- Lets a notched Class R fuse into its clip and stops an un-notched one before the clip grips it. It also takes the thread of the clip's bolt, as there is no room for a separate nut.
- Datum: bolt axis, on the clip's foot; y toward the fuse's middle, z up.
- Bolt: M6 from below, tip at z = 11.5.
- Clip: 25 mm long in y. Its foot is flat for 16.8 mm across, between bends of 2 mm inside radius. Its legs lean in from 20.8 mm apart just above the foot to a 4.8 mm gap at z = 23, and grip up to z = 43.
- Fuse blade: 4.8 thick, lower edge at z = 29.5 when seated. Its notch is 7.1 wide and 14.7 deep, with a round end, centred on y = 3.25.
- Load: 200 N from a hand pushing the wrong fuse.
- Three a unit, 4,500 a year.

The tongue must stand almost over the bolt, so it cannot rise straight from the foot. The strip runs out to y = 14.4, doubles back over the bolt's tip with about 5 mm to spare, and then stands up at y = 3.25.

The tongue is 4 x 4 mm: it passes the 4.8 mm gap and has 1.5 mm each side in the notch. Its top is at z = 43.2. That is 1 mm short of the crown of a seated fuse's notch, about 0.3 mm at the tongue's corners, and 0.2 mm above the grip: thin margins that need a trial with real fuses.

The sloping part is 8 mm wide while the legs leave room, then narrows to 4. At the heel, 200 N x 9.2 mm / 21.3 gives 86 MPa, and where the strip narrows, 200 N x 4.8 mm / 10.7 gives 90 MPa, both easy for S355. The foot is 16 mm wide, so it cannot turn between the legs, and is tapped M6. Laser cutting, bending, then tapping in a jig; zinc plated.

The model, in build123d:

```python
"""Rejection key."""

from build123d import *

LEVER = 4
M6 = 6
STRAP_T = 4
CLIP_T = 2
NUT_PLATE = (16, 20)
BACKING_T = 1.2
FUSE_L = 244.5
FUSE_BLADE = 28.6
FUSE_NOTCH = FUSE_L / 2 - 17.5
NOTCH_DEPTH = 14.7
FUSE_Z = 134
CLIP_SPAN = 216
DECK_Z = 83
LINK_Z = DECK_Z + BACKING_T
CLIP_Z = LINK_Z + STRAP_T


def strip(points, t, radius=None):
    """Section of bent sheet about its middle line."""
    with BuildSketch() as section:
        with BuildLine():
            FilletPolyline(*points, radius=(radius or t) + t / 2)
        trace(line_width=t)
    return section.sketch


def block(x, y, z, mode=Mode.ADD):
    with Locations((x[0], y[0], z[0])):
        Box(x[1] - x[0], y[1] - y[0], z[1] - z[0], align=Align.MIN, mode=mode)


def holes(d, places, reach=6):
    with Locations(*places):
        Cylinder(d / 2, 2 * reach, mode=Mode.SUBTRACT)


tongue, top = CLIP_SPAN / 2 - FUSE_NOTCH, FUSE_Z - FUSE_BLADE / 2 + NOTCH_DEPTH - 1 - CLIP_Z - CLIP_T
toe, heel, knee = Vector(-NUT_PLATE[1] / 2, LEVER / 2), Vector(17, LEVER / 2), Vector(tongue, 25)
waist = heel + (knee - heel) * 0.65
with BuildPart() as key:
    for points, width in (([toe, heel, waist], 2 * LEVER), ([waist, knee, Vector(tongue, top)], LEVER)):
        with BuildSketch(Plane.YZ):
            add(strip(points, LEVER))
        extrude(amount=width / 2, both=True)
    block((-NUT_PLATE[0] / 2, NUT_PLATE[0] / 2), (toe.X, M6 / 2), (0, LEVER))
    holes(M6, [(0, 0)])

result = key.part
```
